Background: the upper of two arms on a table lamp, from the elbow joint to the joint that tilts the head.

Requirements:
- Pivot centres 175 to 200 mm apart.
- Each end screws 8 mm into an M10x1 socket. The socket's mouth is 27 mm from its pivot, and the arm's end 19 mm.
- For looks the arm is bowed in the plane in which the lamp folds, with its two ends at 30 to 40 degrees to each other.
- A sheathed flex of 4.4 mm runs inside and is drawn through at assembly without being scraped.
- With the arm level, the head and the arm itself give 1.2 N m about the elbow pivot.
- Bright finish that can be wiped clean; 600 a year.

A hollow arm with M10x1 ends is a piece of 10 mm tube. I take a 1.5 mm wall in S355 steel: it leaves a 7 mm bore for the flex and about 0.9 mm of metal under the thread. That thread root, at the socket's mouth, is the weakest section. Its modulus is 39 mm³, so 1.2 N m gives about 31 MPa, far below the steel's 355.

The bow is a single radius of 180 mm through 36 degrees. At 18 times the tube's diameter it can be rolled without flattening the bore. Each end stays straight for 21 mm, which holds the 9 mm of thread and keeps the bend out of the socket. The tube is 155 mm long, and the pivots come out 187 mm apart.

Both mouths are countersunk to 7.8 mm, so no edge scrapes the sheath. Chrome gives the finish.

The model, in OpenSCAD:

```openscad
// Upper arm. The origin is the centre of its elbow end, 19 mm from the elbow pivot; z runs into the tube.

$fn = 96;
BEND_STEPS = 48;

TUBE_D = 10;
TUBE_WALL = 1.5;
TUBE_BORE = TUBE_D - 2 * TUBE_WALL;
TUBE_MOUTH = 7.8; // mouths countersunk for the flex
MOUTH_DEPTH = (TUBE_MOUTH - TUBE_BORE) / 2;
UPPER_BOW = [21, 180, 36, 21]; // lead, radius, angle, tail

// The point [x, y, z] at a share of a tube's bend.
function on_bow(bow, share) =
    let (a = bow[2] * share)
    [0, bow[1] * (1 - cos(a)), bow[0] + bow[1] * sin(a)];

// The centre of the tube's far end, or a point at a depth inside it.
function bow_end(bow, depth = 0) =
    on_bow(bow, 1) + (bow[3] - depth) * [0, sin(bow[2]), cos(bow[2])];

// A circle of points about a centre, square to a tube that leans by angle a.
function ring(centre, a, d) = [
    for (j = [0 : $fn - 1])
        let (t = 360 * j / $fn)
        centre + d / 2 * [cos(t), sin(t) * cos(a), -sin(t) * sin(a)]
];

// The skin runs up the outside of the tube and back down its bore.
module bowed_tube(bow) {
    rings = [
        ring([0, 0, 0], 0, TUBE_D),
        for (i = [0 : BEND_STEPS])
            ring(on_bow(bow, i / BEND_STEPS), bow[2] * i / BEND_STEPS, TUBE_D),
        ring(bow_end(bow), bow[2], TUBE_D),

        ring(bow_end(bow), bow[2], TUBE_MOUTH),
        ring(bow_end(bow, MOUTH_DEPTH), bow[2], TUBE_BORE),
        for (i = [BEND_STEPS : -1 : 0])
            ring(on_bow(bow, i / BEND_STEPS), bow[2] * i / BEND_STEPS, TUBE_BORE),
        ring([0, 0, MOUTH_DEPTH], 0, TUBE_BORE),
        ring([0, 0, 0], 0, TUBE_MOUTH)
    ];
    count = len(rings);

    polyhedron(
        points = [for (r = rings) each r],
        faces = [
            for (i = [0 : count - 1], j = [0 : $fn - 1])
                let (
                    this = i * $fn,
                    next = (i + 1) % count * $fn,
                    k = (j + 1) % $fn
                )
                each [
                    [this + j, next + j, next + k],
                    [this + j, next + k, this + k]
                ]
        ],
        convexity = 6
    );
}

bowed_tube(UPPER_BOW);
```
